This housing carries one free-running wheel of a throwable robot, outside its hull. Datum: wheel axis, z outboard from the hull's side; u toward the robot's middle, v across; mm.

- Hull: flat at z = 0, which ends at u = 9.5; from there on, under the wheel axis too, the stern's side lies at z = -0.5 and gives no support; pilot hole 28 across, 8.3 deep, at u = 28; threads M5 at u 15, v ±22, and M4 at u 44, v ±14.5.
- Shaft 12, on two drawn cup needle bearings 16 × 10, with a 3 mm lip seal at each end. Wheel load acts at z = 41.
- Thrust washers 13 × 21 × 1 run between housing and shaft collar (radius 10, 1.5 thick) and between housing and hub, which starts at z = 50.65.
- Wheel's hollow: radius 21.2 from z = 18.5 outward. Wheel's back: z = 17.5 out to radius 28.5; z = 14.4 beyond radius 46.
- Landing: 5.5 kN radial, or 8 kN inward along the axis, both at -40 °C.
- Mud, water, -40 to 55 °C; 600 a year.

With the load 41 mm from the hull, the outer bearing belongs right under it. The housing therefore grows a nose, 21 across, that ends at z = 49.5 inside the wheel.

A cone with a 6 mm blend spreads the bending into the case. At the blend's end, 5.5 kN × 18.7 mm / 605 mm³ gives 170 MPa, and perhaps 400 at local peaks. 7075-T6, milled from solid, yields at 503.

One straight bore of 15.975 takes both bearings and both seals, so they line up. The nose's end face takes the side blow: 8 kN on 125 mm² is 64 MPa.

The case is 13 thick, hollowed from the hull side to a 1.3 roof at its edge. A 3 mm ring enters the pilot hole. Cheeks surround the M5 screws, whose heads sit at z = 10.5, 2 clear of the wheel. The ears for the M4 are only 6 high, to pass the wheel's rim.

CAD program (CadQuery, mm):

```python
"""Idler housing. x is the brief's v, and y its u."""

import math
import cadquery as cq

NOSE_R = 10.5  # the axle housings reach into the wheels
MODULE = 0.8
PINION_TEETH = 25
GEAR_TEETH = 45
DRIVE_CENTRES = round(MODULE * (PINION_TEETH + GEAR_TEETH) / 2, 2)
MOTOR_D = 25
PILOT_D = 28
PILOT_L = 3
CASE_T, CASE_FLANGE_D, CASE_FLANGE_T = 13, 60, 1.2
CASE_HALF, CASE_CHEEK = 25, 28  # half width of the case, and of its cheeks round the long screws
CASE_TOE, CASE_HEEL = (10, 42.5), 48.3  # where the case's two ears begin and end; they are only as high as the screws' seats, clear of the wheel's rim
NOSE_BOLTS, EAR_BOLTS = ([(s * v, u) for s in (-1, 1)] for v, u in ((22, 15), (14.5, 44)))
NOSE_BOLT_D, EAR_BOLT_D, NOSE_COUNTERBORE = 5, 4, 9.5
NOSE_BOLT_SEAT, CASE_BOLT_SEAT, IDLER_FLOOR = 10.5, 6, CASE_T - 1.3
NOSE_END, NOSE_FOOT, NOSE_BLEND = 49.5, (29.5, 4.8), 6  # radius and height of the cone at the foot of each nose, and the radius that blends it
PLAY = 0.04
BEARING_D = 16
BEARING_PRESS = 0.025
THREADS = {2: (0.4, 2.2, 3.8, 1.5), 2.5: (0.45, 2.7, 4.5, 2), 3: (0.5, 3.4, 5.5, 2.5), 4: (0.7, 4.5, 7, 3), 5: (0.8, 5.5, 8.5, 4)}


def level(z):
    """A plane with x and y on it, facing up."""
    return cq.Workplane("XY", origin=(0, 0, z))


def outline(plane, corners):
    """A closed wire through corners (x, y), or (x, y, radius) where a corner is rounded."""
    points, spans = [cq.Vector(*c[:2]) for c in corners], []
    for k, (corner, p) in enumerate(zip(corners, points)):
        if len(corner) == 2:
            spans.append([p])
            continue
        a, b = (points[k - 1] - p).normalized(), (points[(k + 1) % len(points)] - p).normalized()
        half = math.acos(a.dot(b)) / 2
        leg = corner[2] / math.tan(half)
        spans.append([p + a * leg, p + (a + b).normalized() * (corner[2] / math.sin(half) - corner[2]), p + b * leg])
    end = spans[0][0]
    path = plane.moveTo(end.x, end.y)
    for span in spans:
        if (span[0] - end).Length > 1e-6:
            path = path.lineTo(span[0].x, span[0].y)
        if len(span) == 3:
            path = path.threePointArc((span[1].x, span[1].y), (span[2].x, span[2].y))
        end = span[-1]
    return path.close()


def both_sides(half):
    """The corners of one side, followed by their mirror image."""
    return half + [(-c[0], *c[1:]) for c in reversed(half)]


def turned(profile):
    """The solid of a profile of (radius, z) about z."""
    return outline(cq.Workplane("XZ"), profile).revolve(360, (0, 0, 0), (0, 1, 0))


def case_outline(plane, nose):
    cheek = [(CASE_HALF, -1, 10), (CASE_CHEEK, 8, 10), (CASE_CHEEK, 19, 10)]
    ear = [(19, CASE_HEEL, 4.5), (10.5, CASE_HEEL, 2), (6, CASE_TOE[1], 6.5)]
    return outline(plane, both_sides([(CASE_HALF, -nose, 5), *cheek, *ear]))


def case_flange(nose):
    """The round shield behind the wheel, blended into the case."""
    z = CASE_T - CASE_FLANGE_T
    return (
        case_outline(level(z), nose)
        .extrude(CASE_FLANGE_T)
        .union(level(z).circle(CASE_FLANGE_D / 2).extrude(CASE_FLANGE_T))
        .edges("|Z")
        .filter(lambda e: abs(math.hypot(e.Center().x, e.Center().y) - CASE_FLANGE_D / 2) < 0.01 and abs(e.Center().x) < CASE_CHEEK + 1)
        .fillet(6.5)
    )


NOSE = [(NOSE_FOOT[0], CASE_T), (NOSE_R, CASE_T + NOSE_FOOT[1], NOSE_BLEND), (NOSE_R, NOSE_END)]


def make_case(nose, seating):
    """Case and nose, which the driven wheels' housing has too. The cone at the nose's foot spreads a landing's moment: 5.5 kN leave 340 MPa in the roof and 400 in the nose, of 503"""
    v, u = CASE_TOE
    above_ears = outline(
        level(CASE_BOLT_SEAT),
        both_sides([(v - 9, u + 9), (CASE_CHEEK, u + v - CASE_CHEEK), (CASE_CHEEK, u + 10)]),
    ).extrude(CASE_T)
    return (
        case_outline(level(seating), nose)
        .extrude(CASE_T - seating)
        .union(case_flange(nose))
        .cut(above_ears)
        .union(turned([(0, CASE_T), *NOSE, (0, NOSE_END)]))
        .copyWorkplane(level(NOSE_END))
        .pushPoints(NOSE_BOLTS)
        .cboreHole(THREADS[NOSE_BOLT_D][1], NOSE_COUNTERBORE, NOSE_END - NOSE_BOLT_SEAT)
        .copyWorkplane(level(CASE_BOLT_SEAT))
        .pushPoints(EAR_BOLTS)
        .hole(THREADS[EAR_BOLT_D][1])
    )


def bearing_bore(mouth):
    """Cutter for one straight bore with a lead-in at each end; a stepped mandrel sets the depth of cups and seals"""
    r = (BEARING_D - BEARING_PRESS) / 2
    return turned([(0, mouth), (r + 0.4, mouth), (r, mouth + 0.4), (r, NOSE_END - 0.4), (r + 0.4, NOSE_END), (0, NOSE_END)])


def pilot_ring(bore):
    r = (PILOT_D - PLAY) / 2
    ring = turned([(bore / 2, 0), (r, 0), (r, 0.3 - PILOT_L), (r - 0.3, -PILOT_L), (bore / 2, -PILOT_L)])
    return ring.translate((0, DRIVE_CENTRES, 0))


IDLER_HOLLOW = [(PILOT_D / 2, DRIVE_CENTRES - PILOT_D / 2, PILOT_D / 2), (PILOT_D / 2, 35.5, 2.1), (20, 29.5, 2.1), (16.1, 19, 4), (16.1, 10, 4), (23.2, 0, 8), (23.8, -25.8, 3.8)]

result = (
    make_case(27, 0)
    .union(pilot_ring(MOTOR_D))
    .cut(outline(level(0), both_sides(IDLER_HOLLOW)).extrude(IDLER_FLOOR))
    .cut(level(0).center(0, DRIVE_CENTRES).circle(MOTOR_D / 2).extrude(IDLER_FLOOR))
    .cut(bearing_bore(IDLER_FLOOR))
)
```
